The operator slides this part 190 mm sideways to bring either of two SLAS plates (127.76 × 85.48 mm) under a pipetting head that presses down with 400 N. From its centre, with the plates at x ±95, it carries two 330 mm rails, 15 mm wide and 10 mm high, at y ±45 (M3 at 40 mm pitch), running in fixed blocks 32 mm wide that reach to 4 mm below the rail's seating face and stand 42 mm either side of the head's axis; 16 mm wide stops on the centreline with M4 screws at x ±128 and ±138, which meet a fixed post on the head's axis, 32 mm long and 16 mm wide, that rises 5.5 mm into the stage, and its ball 2 mm more; two magnets 3 mm wide and 2 mm thick, flush with the underside at (−73, −17) and (117, 17), for fixed Hall sensors 22 mm to the right of the head's axis at y ±17; and handles of bent 10 mm rod at both ends, with legs at y ±48. A column face stands 70 mm behind the centreline, reagents may spill on it, and 200 are needed a year.

6061-T6 milled from both sides and anodised gives flat nests and straight rail seats in one piece, 440 × 132 × 23 mm. The rear edge at 66 mm clears the column by 4 mm.

The nests are 128.3 × 86 × 3 mm with a 0.5 mm lead-in, so a plate drops in with about half a millimetre of play. Underneath, channels 34 mm wide and 10 mm deep let the blocks rise into the stage and keep it low. Inside them, seats 15.05 mm wide and 1 mm deeper set the rails parallel.

Above the stop channel 10 mm of metal remain. Taking the load at mid-span between the rails, 400 × 90 / 4 = 9 N m over a 128 mm length gives about 4 MPa.

The handle sockets are 10.5 mm wide because the span of a bent rod scatters; M5 set screws from below hold it. Pockets 18 mm deep lighten the ends, where no plate stands.

CAD program (CadQuery, mm):

```python
"""Stage."""

import cadquery as cq


def both(size):
    return -size, size


def grid(firsts, seconds):
    return [(u, v) for u in firsts for v in seconds]


def row(count, pitch, middle=0):
    return [middle + (k - (count - 1) / 2) * pitch for k in range(count)]


THREAD_PITCH = {2: 0.4, 2.5: 0.45, 3: 0.5, 4: 0.7, 5: 0.8, 6: 1, 8: 1.25}
LEAD_IN = 0.5
STAGE_L = 440
STAGE_W = 132
STAGE_T = 23
STAGE_R = 12
STAGE_CHAMFER = 2
NEST_PITCH, NEST_L, NEST_W, NEST_R, NEST_DEPTH = 190, 128.3, 86, 2, 3
STAGE_X = NEST_PITCH / 2
HANDLE_SPAN = 96
HANDLE_SOCKET_D, HANDLE_SOCKET_L, HANDLE_SCREW_IN = 10.5, 22, 13  # the sockets take the scatter of the bent rod's span
HANDLE_SCREWS = grid(both(STAGE_L / 2 - HANDLE_SCREW_IN), both(HANDLE_SPAN / 2))
STAGE_RAIL = dict(width=15, pitch=40, holes=8)
STAGE_RAIL_Y = 45
CHANNEL_L, CHANNEL_W, CHANNEL_DEPTH, CHANNEL_R = 344, 34, 10, 7
RAIL_SEAT_DEPTH = CHANNEL_DEPTH + 1
STAGE_RAIL_SCREWS = grid(row(STAGE_RAIL["holes"], STAGE_RAIL["pitch"]), both(STAGE_RAIL_Y))
STAGE_END_POCKET, STAGE_END_X, STAGE_END_DEPTH = (34, 70), 196, 18
POST_L = 32
PAD_L = 10
STOP_HEEL_L = 24
STOP_HEEL = POST_L / 2 + PAD_L
STOP_SCREW_X = row(2, 10, STOP_HEEL + STOP_HEEL_L / 2)
STOP_CHANNEL = (CHANNEL_L, 18)
STOP_SCREWS = [(side * (STAGE_X + x), 0) for side in both(1) for x in STOP_SCREW_X]
MAGNET_D, MAGNET_T = 3, 2  # each gives its fixed Hall sensor the 35 mT that switch it only when its nest is within 1.5 mm of its place under the head
HALL_X = 22
HALL_Y = 17
STAGE_MAGNETS = [(HALL_X - STAGE_X, -HALL_Y), (HALL_X + STAGE_X, HALL_Y)]
GLUE_LINE = 0.1
RUNNING_PLAY = 0.05


def rounded(points, length, width, radius, height, level=0):
    """Upright blocks with rounded corners, standing on a level."""
    return (
        cq.Workplane("XY", origin=(0, 0, level))
        .pushPoints(points)
        .rect(length, width)
        .extrude(height)
        .edges("|Z")
        .fillet(radius)
    )


def bored(level, points, diameter, depth):
    """Holes that go up from a level."""
    return cq.Workplane("XY", origin=(0, 0, level)).pushPoints(points).circle(diameter / 2).extrude(depth)


def tapped(body, level, points, size, depth):
    pitch = THREAD_PITCH[size]
    return body.cut(bored(level, points, size, depth)).cut(
        bored(level, points, size - pitch, depth + 2 * pitch)
    )


stage = (
    rounded([(0, 0)], STAGE_L, STAGE_W, STAGE_R, STAGE_T)
    .faces("<Z or >Z")
    .edges()
    .chamfer(STAGE_CHAMFER)
)

nests = rounded(grid(both(STAGE_X), [0]), NEST_L, NEST_W, NEST_R, NEST_DEPTH, STAGE_T - NEST_DEPTH)
nest_x, nest_y = STAGE_X + NEST_L / 2 + 1, NEST_W / 2 + 1
stage = (
    stage.cut(nests)
    .faces(">Z")
    .edges(cq.selectors.BoxSelector((-nest_x, -nest_y, STAGE_T - 1), (nest_x, nest_y, STAGE_T + 1)))
    .chamfer(LEAD_IN)
)

rails = grid([0], both(STAGE_RAIL_Y))
stage = stage.cut(rounded(rails, CHANNEL_L, CHANNEL_W, CHANNEL_R, CHANNEL_DEPTH))
stage = stage.cut(rounded([(0, 0)], *STOP_CHANNEL, CHANNEL_R, CHANNEL_DEPTH))
# seats that set the rails parallel
stage = stage.cut(rounded(rails, CHANNEL_L, STAGE_RAIL["width"] + RUNNING_PLAY, CHANNEL_R, RAIL_SEAT_DEPTH))
stage = stage.cut(rounded(grid(both(STAGE_END_X), [0]), *STAGE_END_POCKET, CHANNEL_R, STAGE_END_DEPTH))

stage = tapped(stage, RAIL_SEAT_DEPTH, STAGE_RAIL_SCREWS, 3, 6)
stage = tapped(stage, CHANNEL_DEPTH, STOP_SCREWS, 4, 6.5)
stage = stage.cut(bored(0, STAGE_MAGNETS, MAGNET_D + GLUE_LINE, MAGNET_T))
for side in both(1):
    sockets = (
        cq.Workplane("YZ", origin=(side * STAGE_L / 2, 0, 0))
        .pushPoints(grid(both(HANDLE_SPAN / 2), [STAGE_T / 2]))
        .circle(HANDLE_SOCKET_D / 2)
        .extrude(-side * HANDLE_SOCKET_L)
    )
    stage = stage.cut(sockets)
stage = stage.cut(bored(0, HANDLE_SCREWS, 5, STAGE_T / 2))

result = stage
```
